The upper track of a window robot runs under a hood that is open on its outer side. Your part closes it and carries the outer ends of both axles. One per robot, 60,000 a year.

Datum: the hood's end face, midway between the axles, y away from the glass, z inward. The hood's outline spans x ±55, from y -8.5 to y 27.5, with upper corners of R27.5; its inside lies 1.7 mm within that and is open toward the glass. Screw bosses for 2.9 mm screws end on the face at (±48.5, 21) and (0, 5.5).

The axles are at x ±27.5, y 0. They run in bushes 4 x 8 x 3, which reach from z -2.7 to z 0.3; the axles end at z -2.2. Each bush carries up to 15 N across its axis.

A circuit board stands 4.4 mm outside the face. Nearer still, at x ±44.5, two round posts 10.4 mm across rise from the chassis floor at y -8.5 to y 11.5, 2 mm outside the face; above each, a rib of the shell stands 2.1 mm outside it. Expect drips and cleaning mist at 5 to 50 °C.

Both axles must stay parallel to keep the belt straight, so the plate has to sit accurately on the hood. A lip 1.4 mm high enters the hood's upper part with 0.1 mm of play and locates it sideways and away from the glass. Toward the glass the hood is open, and only the screws stop the plate, after 0.15 mm in their 3.2 mm holes. So the plate is pushed away from the glass until the lip bears on the hood's roof, and held there while the three screws are tightened. They then only clamp.

It is moulded in PA6-GF30, which stays stiff when warm and holds a pressed bush. With 0.2 mm left before the posts, the plate is 1.8 mm thick. That is too thin for a 3 mm bush, so a round boss stands out behind each one to 4 mm, still inside the room before the circuit board.

The seats are 7.94 mm across for a press fit, with a chamfer to start the bush. They are blind: the floor sets the bush's depth, leaves the axle 0.5 mm of end room, and keeps mist from outside out of the bearing. The bush's inner end stays open to the hood, where drips and mist from the glass can still reach it. The outline follows the hood, with small rounds at the screws.

CAD program (FreeCAD, mm):

```python
"""Side plate."""

import math
import FreeCAD as App
import Part
from FreeCAD import Vector

DRAFT = 0.7
CLEAR = 3.2
BOSS = 6
FLOOR_Z = 16
AXLE_X = 27.5
AXLE_Z = 24.5
HOOD_DEPTH = 21.4
HOOD_OUT = 27.5
SIDE_T = 1.8
FRAME_FOOT = FLOOR_Z - AXLE_Z
SIDE_SCREWS = [(48.5, 21), (-48.5, 21), (0, 5.5)]
OUTER_BUSH = (4, 8, 3)
OUTER_BUSH_AT = -24.1


def slope(degrees):
    return math.tan(math.radians(degrees))


def contour(grow=0.0, z=0.0):
    """The arch as a wire with rounded corners, grown outward, at height z."""
    r = HOOD_OUT + grow
    x = AXLE_X + r
    foot = FRAME_FOOT - grow
    mid = r * math.sqrt(0.5)
    return Part.Wire([
        Part.LineSegment(Vector(x, foot, z), Vector(x, 0, z)).toShape(),
        Part.Arc(Vector(x, 0, z), Vector(AXLE_X + mid, mid, z), Vector(AXLE_X, r, z)).toShape(),
        Part.LineSegment(Vector(AXLE_X, r, z), Vector(-AXLE_X, r, z)).toShape(),
        Part.Arc(Vector(-AXLE_X, r, z), Vector(-AXLE_X - mid, mid, z), Vector(-x, 0, z)).toShape(),
        Part.LineSegment(Vector(-x, 0, z), Vector(-x, foot, z)).toShape(),
        Part.LineSegment(Vector(-x, foot, z), Vector(x, foot, z)).toShape(),
    ])


def drafted(z0, z1, grow=0.0, draft=DRAFT):
    """The arch drawn from z0 to z1; it narrows on the way."""
    return Part.makeLoft([contour(grow, z0), contour(grow - abs(z1 - z0) * slope(draft), z1)], True, True)


def peg(d, z0, z1, draft=DRAFT):
    """A round boss or core pin, d across at z0, that narrows toward z1."""
    height = abs(z1 - z0)
    base = Vector(0, 0, z0)
    direction = Vector(0, 0, math.copysign(1, z1 - z0))
    if not draft:
        return Part.makeCylinder(d / 2, height, base, direction)
    return Part.makeCone(d / 2, d / 2 - height * slope(draft), height, base, direction)


def block(x0, x1, y0, y1, z0, z1):
    return Part.makeBox(x1 - x0, y1 - y0, z1 - z0, Vector(x0, y0, z0))


def make_side_plate():
    hood_end = -HOOD_DEPTH * slope(DRAFT)
    plate = Part.Face(contour()).extrude(Vector(0, 0, -SIDE_T))
    for x, y in SIDE_SCREWS:
        plate = plate.fuse(Part.makeCylinder(BOSS / 2 + 0.4, SIDE_T, Vector(x, y, -SIDE_T)))
    plate = plate.removeSplitter()
    for x, y in SIDE_SCREWS:
        plate = plate.cut(Part.makeCylinder(CLEAR / 2, SIDE_T + 2, Vector(x, y, -SIDE_T - 1)))

    pilot_lip = drafted(0, 1.4, -2.1 - hood_end, 3).cut(drafted(0, 1.4, -3.3 - hood_end, -1))
    plate = plate.fuse(pilot_lip.common(block(-60, 60, -4, 40, 0, 2)))

    for x in (-AXLE_X, AXLE_X):
        at = Vector(x, 0, 0)
        plate = plate.fuse(peg(OUTER_BUSH[1] + 4, -SIDE_T, OUTER_BUSH_AT + HOOD_DEPTH - 1.3).translated(at))
        plate = plate.removeSplitter()
        plate = plate.cut(peg(OUTER_BUSH[1] - 0.06, 0, OUTER_BUSH_AT + HOOD_DEPTH, 0).translated(at))
        plate = plate.cut(peg(OUTER_BUSH[1] + 0.6, 0, -1, 45).translated(at))
    return plate.removeSplitter()


result = make_side_plate()
Part.show(result)
```
